- End block of a linear module; holds the belt's idler and stops the carriage. 300 needed yearly.
- Datum, mm: outer face y 0, mid-width x 0, underside z 0.
- Body profile, 65 × 65, meets it at y 87: M5 × 50 screws at x ±26, z 7 and 58, entering 12; 4 mm dowels at x ±20, z 4.5.
- Idler, 45 diameter and 35 wide over its flanges, 43.3 over the belt, on a fixed axle at z 32.5. Axle ends: 8.2 high, reaching x ±26. It moves between y 26.5 and 38.5 and pulls up to 770 N.
- End plate on y 0: M4 at x ±26.5, z 21.5 and 43.5. Its pad, 40.8 × 49.8 with 7.5 corners, enters 1.5 about z 32.5. Two M5 screws through it at x ±22, z 32.5 hold the axle against its pull and reach y 43.5.
- Two bumpers, M4 studs at x ±23.75, z 33, seated at y 81.5; 1.15 kN each.
- Guide rail enters 20. Belt clamps, 33 wide and up to z 59.4, enter 20 in a crash, on a saddle 38 wide. The carriage's neck, 32.5 wide, then enters 10.5 and stands out through the top.
- Cover strip, 40 wide, lies along the top at z 64.5.
- Sensor rail: M4 in the −x flank, y 26.5, z 46.

One piece has to tie the idler, the stop and the body together, so it is milled from square 6061-T6 bar and anodised.

A pocket 41 × 50 mm runs right through. It stands 3.3 mm off the belt at mid-width, above and below, but its 7.5 mm corners come within 0.8 mm of the rims of the idler's 45 mm flanges. The rail's end enters it too. Two grooves, 8.4 mm high and 44.5 mm long, guide the axle's flats with 0.2 mm of play. They are open at the outer face, so the finished idler slides in, and are cut in one set-up so that the axle stays level.

The top is open 36 mm wide for 46 mm from the body, which lets the belt clamps and the carriage's neck in; the cover strip closes it. The long screws sit in counterbores 49 mm deep, leaving 38 mm under their heads.

A bay 5.5 mm deep seats the bumpers. Their threads stand only 1.25 mm from the pocket's wall. One dowel locates; the other sits in a slot.

CAD program (CadQuery, mm):

```python
"""Idler block."""

import cadquery as cq

WIDTH = 65
HEIGHT = 65
BLOCK = 87
SIDE = WIDTH / 2
AXIS_Z = HEIGHT / 2
TOP_CHAMFER, EDGE = 3.5, 1
RECESS_W, RECESS_Z = 42.5, HEIGHT - 0.5     # the cover strip's bed
PITCH = {3: 0.5, 4: 0.7, 5: 0.8}
CLEAR = {3: 3.4, 4: 4.5, 5: 5.5}
CBORE = {3: 6, 4: 8, 5: 9.5}
POINT = 0.3                                 # height of a 118 degree drill point over its diameter
UNDER_TAP = 3                               # pitches drilled below a blind thread
HIGH_SLOT_Z = 46
PORT_X = 26
PORT_DZ = 25.5
DOWEL_X = 20
DOWEL_Z = 4.5
DOWEL_D = 4
DOWEL_HOLE = 7
DOWEL_SLOT_L, DOWEL_SLOT_DEPTH = 5, 6.5
RUNNER_W = 34
SLIP = 0.02
POCKET_W, POCKET_H, POCKET_R = 41, 50, 7.5              # right through, so that no wall comes near the belt
RUN_OUT_W, RUN_OUT_L, RUN_OUT_R, RUN_OUT_Z = 36, 46, 5.5, 55            # for neck and belt clamp; it lays the belt open as it runs onto its pulley
BAY_W = 61
BAY_H = 32
BAY_Z = 38
IDLER_BAY = 5.5
GUIDE_W, GUIDE_L, GUIDE_SPAN = 8.4, 44.5, 59.4          # grooves for the idler axle's flats
TIE_CBORE_DEPTH = 49
PLATE_SCREW_X, PLATE_SCREW_DZ, PLATE_THREAD = 26.5, 11, 10
BUMPER_THREAD = 7
BUMPER_X, BUMPER_Z = (RUNNER_W + BAY_W) / 4, 33
TRACK_L = 1055
TRACK_SCREW_PITCH = 501
TRACK_END = TRACK_L / 2 - TRACK_SCREW_PITCH
TRACK_THREAD = 7
BOTH = (-1, 1)
PORTS = [(i * PORT_X, AXIS_Z + k * PORT_DZ) for k in BOTH for i in (k, -k)]
DOWELS = [(i * DOWEL_X, DOWEL_Z) for i in BOTH]
PLATE_SCREWS = [(i * PLATE_SCREW_X, AXIS_Z + k * PLATE_SCREW_DZ) for k in BOTH for i in (k, -k)]
BUMPERS = [(i * BUMPER_X, BUMPER_Z) for i in BOTH]


def drilled_hole(d, depth):
    """A blind hole that ends in the drill's point."""
    return (
        cq.Workplane("XZ")
        .polyline([(0, 0), (d / 2, 0), (d / 2, -depth), (0, -depth - POINT * d)])
        .close()
        .revolve(360, (0, 0), (0, 1))
        .val()
    )


def tapped_hole(m, depth, under=UNDER_TAP):
    """A blind metric thread over its core hole."""
    core = m - PITCH[m]
    bottom = depth + under * PITCH[m]
    return (
        cq.Workplane("XZ")
        .polyline([(0, 0), (m / 2, 0), (m / 2, -depth), (core / 2, -depth),
                   (core / 2, -bottom), (0, -bottom - POINT * core)])
        .close()
        .revolve(360, (0, 0), (0, 1))
        .val()
    )


def cut_holes(body, plane, points, hole):
    """The body with the hole sunk into the plane at each point."""
    return body.copyWorkplane(plane).pushPoints(points).cutEach(lambda loc: hole.moved(loc), True)


def mirrored(points):
    """A whole outline from the points of its right half, bottom to top."""
    return [*points, *[(-x, z) for x, z in reversed(points) if x]]


def body_outline():
    """The outside, which the block shares with the profile, in x and z."""
    return mirrored([(SIDE - EDGE, 0), (SIDE, EDGE), (SIDE, HEIGHT - TOP_CHAMFER), (SIDE - TOP_CHAMFER, HEIGHT),
                     (RECESS_W / 2, HEIGHT), (RECESS_W / 2, RECESS_Z)])


def end_block(bay_depth):
    """The block before the axle's grooves and the sensor rail's thread. y runs from the end plate to the profile."""
    front = cq.Workplane("XZ")
    block = front.polyline(body_outline()).close().extrude(-BLOCK)
    # The pocket for pulley, belt and rail, and the bay for the bumpers
    pocket = (
        cq.Workplane("XZ", origin=(0, 0, AXIS_Z))
        .rect(POCKET_W, POCKET_H)
        .extrude(-BLOCK)
        .edges("|Y")
        .fillet(POCKET_R)
    )
    bay = (
        cq.Workplane("XZ", origin=(0, BLOCK, BAY_Z))
        .rect(BAY_W, BAY_H)
        .extrude(bay_depth)
        .edges("|Y")
        .fillet(POCKET_R)
    )
    # Run-out for the carriage's neck
    run_out = (
        cq.Workplane("XY", origin=(0, BLOCK, RUN_OUT_Z))
        .rect(RUN_OUT_W, 2 * RUN_OUT_L)
        .extrude(HEIGHT)
        .edges("|Z")
        .fillet(RUN_OUT_R)
    )
    block = block.cut(pocket).cut(bay).cut(run_out)
    block = (
        block.copyWorkplane(cq.Workplane("XZ"))
        .pushPoints(PORTS)
        .cboreHole(CLEAR[5], CBORE[5], TIE_CBORE_DEPTH, BLOCK)
    )
    block = cut_holes(block, cq.Workplane("XZ"), PLATE_SCREWS, tapped_hole(4, PLATE_THREAD, 2))
    block = cut_holes(block, cq.Workplane("ZX", origin=(0, BLOCK, 0)),
                      [(z, x) for x, z in DOWELS], drilled_hole(DOWEL_D + SLIP, DOWEL_HOLE))
    # One dowel locates, the other clocks in a slot
    dowel_slot = (
        cq.Workplane("XZ", origin=(0, BLOCK, 0))
        .pushPoints([DOWELS[1]])
        .slot2D(DOWEL_SLOT_L, DOWEL_D + SLIP)
        .extrude(DOWEL_SLOT_DEPTH)
    )
    block = block.cut(dowel_slot)
    return cut_holes(block, cq.Workplane("ZX", origin=(0, BLOCK - bay_depth, 0)),
                     [(z, x) for x, z in BUMPERS], tapped_hole(4, BUMPER_THREAD))


guides = cq.Workplane("XZ", origin=(0, 0, AXIS_Z)).slot2D(GUIDE_SPAN, GUIDE_W).extrude(-GUIDE_L)
block = end_block(IDLER_BAY).cut(guides)
# The sensor rail's last screw
block = cut_holes(block, cq.Workplane("ZY", origin=(-SIDE, TRACK_END, HIGH_SLOT_Z)),
                  [(0, 0)], tapped_hole(4, TRACK_THREAD))

result = block
```
